We need the propeller that turns anticlockwise, seen from above, on a small indoor quadcopter. Each craft has two, so 200,000 a year.

Measure from the top face of the motor's bell, on the shaft axis. The bell is 15.5 mm across. A knurled steel shaft, 1.5 mm in diameter, stands 2.8 mm above it and drives the propeller directly. The guard round it has a 33.2 mm bore radius, and the cage above starts 9.8 mm up.

Hover is 0.32 N at roughly 19,000 rpm. Full throttle is 0.54 N at 25,000 rpm for 3.5 mN m. The blades may touch a curtain and must not shatter. At home the user pulls a damaged propeller off with a thin fork and presses on a new one by hand.

Three blades sweep 62 mm, which leaves 2.2 mm to the guard. The chord grows to 9.2 mm at mid-span, and the pitch falls from 25 degrees a third of the way out to 12 at the tip, because the tip moves faster.

PA6 bends where a brittle plastic would shatter. At 25,000 rpm a blade of about 0.16 g, centred at 17 mm, pulls 0.00016 x 0.017 x 2,618² = 19 N. Over some 3 mm² at the hub that is 6 MPa, which nylon carries easily. Blades are 0.9 mm thick in the middle and 0.5 mm at the edges.

The bore is 1.4 mm, so it grips the shaft with 0.1 mm of interference and needs no screw; a chamfer starts it straight. A neck, 3.5 mm across and 0.8 mm high, holds the 7 mm hub off the bell, and the fork goes into that gap.

The part in CadQuery (millimetres):

```python
"""Propeller CCW. Z is the shaft axis, upward; the top face of the motor's bell lies at z = 13.2."""

import math
import cadquery as cq

SIDES = (1, -1)
BELL_TOP = 13.2
SHAFT_D = 1.5
SHAFT_TOP = 16
SHAFT_GRIP = 0.1
HUB_D, HUB_LOW, HUB_TOP, CAP_D, CAP_TOP, CAP_RING = 7, 14, 16.1, 4.4, 17, (2, 3)
NECK_D = 3.5  # leaves room under the hub for the fork that lifts the propeller off
BLADES, BLADE_Z, BLADE_T, BLADE_EDGE = 3, 15.08, 0.92, 0.5
BLADE = ((2, 3.6, 22, 0), (6, 5, 23, 0.1), (10.5, 7.6, 25, 0.3), (16, 9.2, 21, 0.3), (22, 8.6, 17, 0), (27.5, 6.2, 14, -0.7), (30.9, 2.6, 12, -1.4))  # radius, chord, angle, sweep


def sin(a):
    return math.sin(math.radians(a))


def cos(a):
    return math.cos(math.radians(a))


def camber(row, along, hand):
    """A point on a blade section's camber line: along runs from -1 at the trailing edge to 1 at the leading edge."""
    r, chord, angle, sweep = row
    return cq.Vector(hand * (sweep + along * chord / 2 * cos(angle)), BLADE_Z + along * chord / 2 * sin(angle) + 0.045 * chord * (0.6 - along ** 2))


def arch(a, middle, b):
    return [p.toTuple()[:2] for p in (a, middle * 2 - (a + b) * 0.5, b)]


def blade_section(row, hand):
    up = cq.Vector(0, 0.5)
    top, under = ([camber(row, t, hand) + up * (way * (BLADE_EDGE if t else BLADE_T)) for t in (-1, 0, 1)] for way in SIDES)
    return (
        cq.Workplane("YZ", origin=(row[0], 0, 0))
        .bezier(arch(*top))
        .lineTo(under[2].x, under[2].y)
        .bezier(arch(*under[::-1]))
        .close()
        .val()
    )


hand = 1

blade = cq.Workplane(obj=cq.Solid.makeLoft([blade_section(row, hand) for row in BLADE]))

rotor = (
    cq.Workplane("XY", origin=(0, 0, BELL_TOP))
    .circle(NECK_D / 2)
    .extrude(HUB_LOW - BELL_TOP)
    .faces(">Z")
    .workplane()
    .circle(HUB_D / 2)
    .extrude(HUB_TOP - HUB_LOW)
    .faces(">Z")
    .workplane()
    .circle(CAP_D / 2)
    .extrude(CAP_TOP - HUB_TOP)
    .faces(">Z")
    .edges()
    .fillet(0.6)
    .faces(">Z")
    .workplane()
    .circle(CAP_RING[1] / 2)
    .circle(CAP_RING[0] / 2)
    .cutBlind(-0.3)
)
for i in range(BLADES):
    rotor = rotor.union(blade.rotate((0, 0, 0), (0, 0, 1), i * 360 / BLADES))

bore = (SHAFT_D - SHAFT_GRIP) / 2
shaft_hole = (
    cq.Workplane("XZ")
    .polyline([(0, BELL_TOP), (bore + 0.3, BELL_TOP), (bore, BELL_TOP + 0.3), (bore, SHAFT_TOP + 0.1), (0, SHAFT_TOP + 0.1)])
    .close()
    .revolve(360, (0, 0), (0, 1))
)

result = rotor.cut(shaft_hole)
```
